Needed: the control plate of a cassette deck, 100,000 a year. It frames the level lamps, counter and switches, and holds the lamp board and counter. Across is from the deck's right-hand end, heights from the table, depths from its face (mm).
- Lies flush in a rebate 2 deep, 61.9 to 258 across, heights 36.2 to 113.5. The frame behind is open from 65.9 to 249.8 and 40.2 to 109.5, with a 2.5 hole at (253.5, 75) and a slot at (65, 75).
- Lamp board: front at depth 9, screws at 76 and 166, heights 63 and 102.5.
- Twelve 5 x 2 lamps, faces at depth 2, heights 83.6 and 94.2: five a row from 127 down at 10.16 pitch, one at 155.
- Counter: ears at depth 9, screws at (212, 76) and (236, 103); digits 14.4 wide at (227.5, 89.7); 7 x 5.4 button at (205, 89.3).
- Two 2 mm square switch levers, height 46.8, moving 8 about 162 and 4 about 108, under caps 26 x 4.2.
- Headphone socket, 10 mm, at (222, 48.5).

I mould this as a 2 mm ABS plate. All its recesses and bosses face front or back, so two mould halves do it.

The lamps end 2 mm behind the face, so each row sits in a slot 3 mm deep, and the lamps stand 1 mm proud of its floor through 5.3 x 2.3 holes. The switch caps slide in a shared slot 1.8 mm deep and 5 mm high, which gives them 0.4 mm above and below. Both lever openings are 11.4 mm long; the caps hide them. Counter and button share another recess. Behind each recess the plate steps back and keeps a 1.6 mm floor, so the recesses don't cut through the skin.

Six bosses reach to depth 9 and carry lamp board and counter on tapping screws, which lets me fit both from behind. Two 2.4 mm pegs place the plate in its rebate, and glue holds it. Scale marks are sunk 0.2 mm into the face and need no printing.

The part in CadQuery (millimetres):

```python
"""Fascia."""

import cadquery as cq

DRAFT, RIB_DRAFT = 1, 0.6
PILOT = 2.3
SKIN = 2
FASCIA_Y, INSET_Z, LEDGE = (62.4, 257.5), (36.7, 113), 4.5
JACK_Z = 48.5
JACK_HOLE = 11
PHONES_Y = 222
SLOT_Y, SLOT_Z, SLOT_D = (72.5, 197.5), 46.8, 1.8
CAP_H = 4.2
STEP = 4
NOISE_Y, TAPE_Y = 108, 162  # middle of each selector's travel
METER_Y, METER_ROWS, METER_H, METER_D = (72.5, 164), (83.6, 94.2), 4, 3
LAMP_PITCH, LAMP_W, LAMP_H, LAMP_L, LAMP_X = 10.16, 5, 2, 7, 2
LEVEL_Y, PILOT_Y = [127 - i * LAMP_PITCH for i in range(5)], 155
TICK_BANDS = [(76.5, 80.3), (87.3, 90.5), (97.5, 101.5)]
RECESS_Y, RECESS_Z, RECESS_D = (197.5, 246), (83.5, 96), 2.7
COUNTER_AT, RESET_AT, RESET_W, RESET_H = (227.5, 89.7), (205, 89.3), 7, 5.4
COUNTER_SCREWS = [(212, 76), (236, 103)]
FASCIA_PEGS, PEG_D = [(65, 75), (253.5, 75)], 2.4
METER_X = LAMP_X + LAMP_L
METER_SCREWS = [(76, 63), (166, 63), (76, 102.5), (166, 102.5)]


def block(x0, x1, y0, y1, z0, z1, draft=0):
    return (
        cq.Workplane("XY", origin=((x0 + x1) / 2, (y0 + y1) / 2, z0))
        .rect(x1 - x0, y1 - y0)
        .extrude(z1 - z0, taper=draft)
    )


def lamp_places(ys):
    return [(y, z) for z in METER_ROWS for y in ys]


slot = (*SLOT_Y, SLOT_Z - CAP_H / 2 - 0.4, SLOT_Z + CAP_H / 2 + 0.4, SLOT_D)
meters = [(*METER_Y, z - METER_H / 2, z + METER_H / 2, METER_D) for z in METER_ROWS]

plate = block(*FASCIA_Y, *INSET_Z, 0, SKIN).edges("|Z").fillet(0.5)
fascia = cq.Workplane("XY").union(plate)
for y0, y1, z0, z1, deep in (slot, *meters, (*RECESS_Y, *RECESS_Z, RECESS_D)):
    fascia = fascia.union(block(y0 - 1.6, y1 + 1.6, z0 - 1.6, z1 + 1.6, SKIN, deep + 1.6, DRAFT))
    fascia = fascia.cut(block(y0, y1, z0, z1, 0, deep, DRAFT))

windows = [
    (lamp_places(LEVEL_Y + [PILOT_Y]), LAMP_W + 0.3, LAMP_H + 0.3),
    ([COUNTER_AT], 16, 6),
    ([RESET_AT], RESET_W + 0.6, RESET_H + 0.6),
    ([(TAPE_Y, SLOT_Z), (NOISE_Y, SLOT_Z)], 2 * STEP + 3.4, 3.2),
]
for places, w, h in windows:
    fascia = fascia.cut(cq.Workplane("XY").pushPoints(places).rect(w, h).extrude(METER_X))
fascia = fascia.cut(cq.Workplane("XY").pushPoints([(PHONES_Y, JACK_Z)]).circle(JACK_HOLE / 2).extrude(SKIN))

for z0, z1 in TICK_BANDS:
    ticks = [(LEVEL_Y[0] - i * LAMP_PITCH / 2, (z0 + z1) / 2) for i in range(9)]
    fascia = fascia.cut(cq.Workplane("XY").pushPoints(ticks).rect(0.5, z1 - z0).extrude(0.2))

screws = METER_SCREWS + COUNTER_SCREWS
bosses = (
    cq.Workplane("XY", origin=(0, 0, SKIN))
    .pushPoints(screws)
    .circle(5.8 / 2)
    .extrude(METER_X - SKIN, taper=RIB_DRAFT)
)
pilots = (
    cq.Workplane("XY", origin=(0, 0, METER_X))
    .pushPoints(screws)
    .circle(PILOT / 2)
    .extrude(SKIN - METER_X, taper=0.5)
)
pegs = (
    cq.Workplane("XY", origin=(0, 0, SKIN))
    .pushPoints(FASCIA_PEGS)
    .circle(PEG_D / 2)
    .extrude(LEDGE - SKIN)
)
fascia = fascia.union(bosses).cut(pilots).union(pegs)

result = fascia
```
